- Carries one motor of a racing quadcopter and one landing leg.
- Datum: motor axis; distances run toward the frame.
- Motor on top: up to 18 mm across, M2 screws at four places on circles of 9 to 12 mm, and a shaft end of up to 3.5 mm that sticks out below.
- Leg underneath: a 4 mm post with an M2 thread, at 11.5 mm.
- Root: lies on a deck and is held by two M2 screws at 43 mm, 5 mm to each side. The opposite root leaves room up to 55 mm.
- Loads: 3.3 N thrust with at most 1 mm of rise, 7 N up at the leg in a landing, and a 50 N knock at the motor without a break.
- One spare must fit any corner, left or right.
- 12,000 a year plus spares, cheap, from a circuit-board maker without new machines.

A spare that fits any corner has to be symmetric, so this is a flat piece with a mirrored outline. The maker's stock sheet, glass-epoxy FR4, keeps it cheap: it is drilled, routed and tumbled.

The knock sets the thickness. Between and beside the root holes 13 mm of width is left. In 2 mm sheet that gives 50 x 43 / (13 x 2² / 6) = 248 MPa against 400. Sheet of 1.6 mm would reach 388, with nothing over for the stress round the holes. Thrust lifts the motor about 0.5 mm.

The width follows the bending moment: about 11 mm just inboard of the leg, 13.4 nearer the frame and 17.4 at the root. An 18 mm pad carries the motor and runs into the shank with 8 mm radii.

Four slots, 2.2 mm wide, cover every screw circle from 9 to 12 mm. The 4 mm centre hole clears the shaft. About 5 mm of sheet remains on each side of the leg's screw.

The part in OpenSCAD (millimetres):

```openscad
// Arm.

$fn = 96;
eps = 0.01;

ARM_T = 2;
M2_CLEAR = 2.2;
PAD_D = 18;
PAD_BLEND = 8;
SHAFT_HOLE_D = 4;
MOTOR_CIRCLES = [9, 12];  // M2 bolt circles of 1104 and 1306 motors
LEG_AT = 11.5;
ROOT_AT = 43;
ROOT_PITCH = 10;
// right half, from the root to the pad: [x, y, corner radius]
ARM_OUTLINE = [[8.7, -51, 4], [8.7, -38.5, 4], [6.7, -35.5, 5], [5.4, -19.5, 3], [6.4, -17.2, 3], [6, -1, 0]];

function xy(p) = [p.x, p.y];
function unit(v) = v / norm(v);

// The arc that rounds corner p between its neighbours a and b.
function rounded(a, p, b) =
    let (
        r = p[2],
        d = unit(xy(p) - xy(a)),
        e = unit(xy(b) - xy(p)),
        turn = atan2(cross(d, e), d * e),
        side = sign(turn),
        centre = xy(p) - d * r * tan(abs(turn) / 2) + side * r * [-d.y, d.x],
        start = atan2(d.y, d.x) - side * 90,
        steps = ceil(abs(turn) / 360 * $fn)
    )
    r == 0 ? [xy(p)]
           : [for (i = [0:steps]) let (t = start + turn * i / steps) centre + r * [cos(t), sin(t)]];

// A face that is symmetric about the y axis, from the rounded corners of its right half.
module outline(half) {
    n = len(half);
    corners = concat(half, [for (i = [n - 1:-1:0]) [-half[i].x, half[i].y, half[i][2]]]);
    m = len(corners);
    polygon([for (i = [0:m - 1])
        each rounded(corners[(i + m - 1) % m], corners[i], corners[(i + 1) % m])]);
}

// The fillet between the pad and the right edge of the neck.
module pad_blend() {
    low = xy(ARM_OUTLINE[4]);
    along = unit(xy(ARM_OUTLINE[5]) - low);
    out = [along.y, -along.x];
    reach = low * out + PAD_BLEND;
    foot = -along * sqrt(pow(PAD_D / 2 + PAD_BLEND, 2) - pow(reach, 2));
    centre = foot + reach * out;
    difference() {
        polygon([[0, 0], foot, centre]);
        translate(centre) circle(PAD_BLEND);
    }
}

module blank() {
    outline(ARM_OUTLINE);
    circle(d = PAD_D);
    pad_blend();
    mirror([1, 0]) pad_blend();
}

module hole(d) {
    translate([0, 0, -eps]) cylinder(d = d, h = ARM_T + 2 * eps);
}

difference() {
    linear_extrude(ARM_T) blank();

    // motor slots
    for (a = [45:90:315])
        rotate(a) hull()
            for (d = MOTOR_CIRCLES)
                translate([d / 2, 0, 0]) hole(M2_CLEAR);

    hole(SHAFT_HOLE_D);

    translate([0, -LEG_AT, 0]) hole(M2_CLEAR);
    for (side = [-1, 1])
        translate([side * ROOT_PITCH / 2, -ROOT_AT, 0]) hole(M2_CLEAR);
}
```
